Two of these parts, one on each side, form the front stage of a finger linkage on a hand exoskeleton. One shape should fit both sides. Datum: centre of the rear eye, on the face toward the linkage's middle.

- Each end sits on a pin's spigot, 5.3 mm in diameter and 2.2 long, between a 6.35 mm shoulder and a 7.6 mm screw head. The pins are 55 mm apart.
- At the rear a barrel of 9.5 mm ends 0.8 mm inside the datum face. It carries a lug, out to 7.2 mm radius and 3.6 mm long from the barrel's end.
- This part must stop against the lug's radial face when that face lies 18° above the line between the pins.
- Load on the stop: 412 N mm on each part. Knocks also come from the side.
- Up to 50 °C indoors.
- 200 a year.

The spigots fix the thickness at 2.2 mm, so the shape is a flat bar, printed flat and solid in PETG with the eyes drilled to 5.5 mm. The ends are 9.5 mm round like the barrel, and hollow flanks run down to a 5.6 mm waist.

The stop is a dog on the inner face, a piece of a ring from 5.05 to 11 mm radius and 3.6 mm long. It clears the barrel by 0.3 mm and overlaps the lug by 2.15 × 2.8 = 6 mm². At 6.1 mm radius it takes 412 / 6.1 = 68 N, or 11 MPa. It spans 18° to each side of the centre line, so the link can be turned over for the other side and still stops at the same angle.

The dog stands up from the layers, which is the weak direction. Its root is 30 mm², for a mean shear of 2.3 MPa, but the inner corner sees more and must be tested. Sideways the thin bar is weak by itself.

CAD program (CadQuery, mm):

```python
"""Flat link. Its dog points along +x, beside the rear eye, which is the one at -y.

The origin is midway between the eyes, at half the thickness; the brief's datum is at (1.1, -27.5, 0).
"""

import math

import cadquery as cq

lead_in = 0.3
eye_d = 5.5
eye_play = 0.3
barrel_d = 9.5
flat_l, flat_t, flat_waist = 55, 2.2, 5.6
dog_arc = 36
dog_r = 11
dog_l = 3.6


def ray(r, angle):
    return r * math.cos(math.radians(angle)), r * math.sin(math.radians(angle))


def sector(workplane, inner, outer, start, end):
    """A piece of a ring, between two angles."""
    middle = (start + end) / 2
    return (
        workplane.moveTo(*ray(inner, start))
        .lineTo(*ray(outer, start))
        .threePointArc(ray(outer, middle), ray(outer, end))
        .lineTo(*ray(inner, end))
        .threePointArc(ray(inner, middle), ray(inner, start))
        .close()
    )


eye, waist, half = barrel_d / 2, flat_waist / 2, flat_l / 2
flank = (half ** 2 + waist ** 2 - eye ** 2) / (2 * (eye - waist))  # the hollow flanks run into the eyes
share = eye / (eye + flank)
x, y = half * (1 - share), (flank + waist) * share

link = (
    cq.Workplane("YZ")
    .workplane(offset=-flat_t / 2)
    .moveTo(-x, -y)
    .threePointArc((0, -waist), (x, -y))
    .threePointArc((half + eye, 0), (x, y))
    .threePointArc((0, waist), (-x, y))
    .threePointArc((-half - eye, 0), (-x, -y))
    .close()
    .extrude(flat_t)
    .faces("<X")
    .edges()
    .chamfer(lead_in)
    .faces(">X")
    .workplane(origin=(0, 0, 0))
    .rarray(flat_l, 1, 2, 1)
    .hole(eye_d)
)

dog = sector(
    cq.Workplane("YZ", origin=(flat_t / 2, -half, 0)),
    eye + eye_play, dog_r, -dog_arc / 2, dog_arc / 2,
).extrude(dog_l)

result = link.union(dog)
```
